Each arm of a pool robot's lifting handle turns on one of these journals, 60,000 a year, wet with chlorinated water and never greased. Measured outward from the robot's middle plane, it stands in a socket that widens from 15.9 mm at its floor to 16.2 mm at its mouth, at 206 mm; the floor is at 192 mm, where a 4.2 x 19 mm thread-forming screw with an 8 mm head must pass through it into a nut behind; the arm's eye lies between 209.5 and 213.8 mm from the handle's middle, along the handle's own axis, bears on a land 1.5 mm long and 16.4 mm across, opens to 17.3 mm at its outer face and stands up to 6.6 degrees askew. The arm pulls with 110 N across the axis, must not slip off outward, and its cover leaves room to 218 mm.

Running wet without grease calls for acetal, and a small moulding suits the number. The load is mild: 110 N on a land of 16 x 1.5 mm is 4.6 MPa.

The pin is a hollow journal, 15.8 mm at the foot and 16.2 mm at the neck, so it has its draft and still fits the socket. A 10.6 mm bore keeps the wall under 3 mm and hides the screw's head. The head bears on a 2.5 mm floor at the bottom, so the screw clamps the pin's foot and does not squeeze the eye.

A 19.5 mm head overlaps the eye's mouth by 1.1 mm all round and keeps the arm on. A flat underside would jam against a skewed eye, so it is a 7-degree cone with 0.75 mm of play at the full 6.6 degrees, where the skew brings the eye's outer face in to 212.4 mm. At lesser skews the eye stands further out, and a head with only 0.25 mm of play at the full skew would overlap it by up to 0.26 mm, or 0.09 mm when the eye is square. The further 0.5 mm leaves 0.41 mm of play when the eye is square, and 0.2 mm or more at every skew. The head ends at 216.8 mm, inside the cover.

The part in CadQuery (millimetres):

```python
"""Pivot pin."""

import math
import cadquery as cq

DRAFT = 0.6
CLEAR = {2.9: 3.3, 3.5: 3.9, 4.2: 4.6}
EYE_Y = 209.5
EYE_TOP = 213.8
EYE_LAND = 1.5
PIVOT_D, PIVOT_HEAD, PIVOT_CONE = 16, 19.5, 7
GUIDE_PITCH = 12
PIVOT_AT = (-3 * GUIDE_PITCH, GUIDE_PITCH)  # right, left
SKEW = math.degrees(math.asin((PIVOT_AT[1] - PIVOT_AT[0]) / (2 * EYE_Y + EYE_LAND)))
SHOE_TOP = 192
PIN_FLOOR = 194.5


def tan(degrees):
    return math.tan(math.radians(degrees))


def beside_eye(y, r, side):
    """A point of the head's cone (side 1), as radius and distance from the robot's middle plane; it clears the eye's face, y from the handle's middle, by 0.75 mm at full skew, and by 0.2 mm or more at lesser skews, where the eye stands further out."""
    return r, y * math.cos(math.radians(SKEW)) + side * (0.75 + r * tan(PIVOT_CONE))


def make_pivot_pin():
    """The journal that an arm turns on; it stands in its socket, and its screw draws it toward the nut behind"""
    r, neck, rim = PIVOT_D / 2, beside_eye(EYE_TOP, PIVOT_D / 2 + 0.1, 1), beside_eye(EYE_TOP, PIVOT_HEAD / 2, 1)
    top = rim[1] + 2.4
    bore, hole = 10.6 / 2, CLEAR[4.2] / 2
    return (
        cq.Workplane("XZ")
        .polyline([
            (hole, SHOE_TOP),
            (r - 0.6, SHOE_TOP),
            (r - 0.11, SHOE_TOP + 0.6),
            neck,
            rim,
            (rim[0], rim[1] + 1.6),
            (r - 2, top),
            (bore, top),
            (bore - (top - PIN_FLOOR) * tan(DRAFT), PIN_FLOOR),
            (hole, PIN_FLOOR),
        ])
        .close()
        .revolve(360, (0, 0, 0), (0, 1, 0))
    )


result = make_pivot_pin()
```
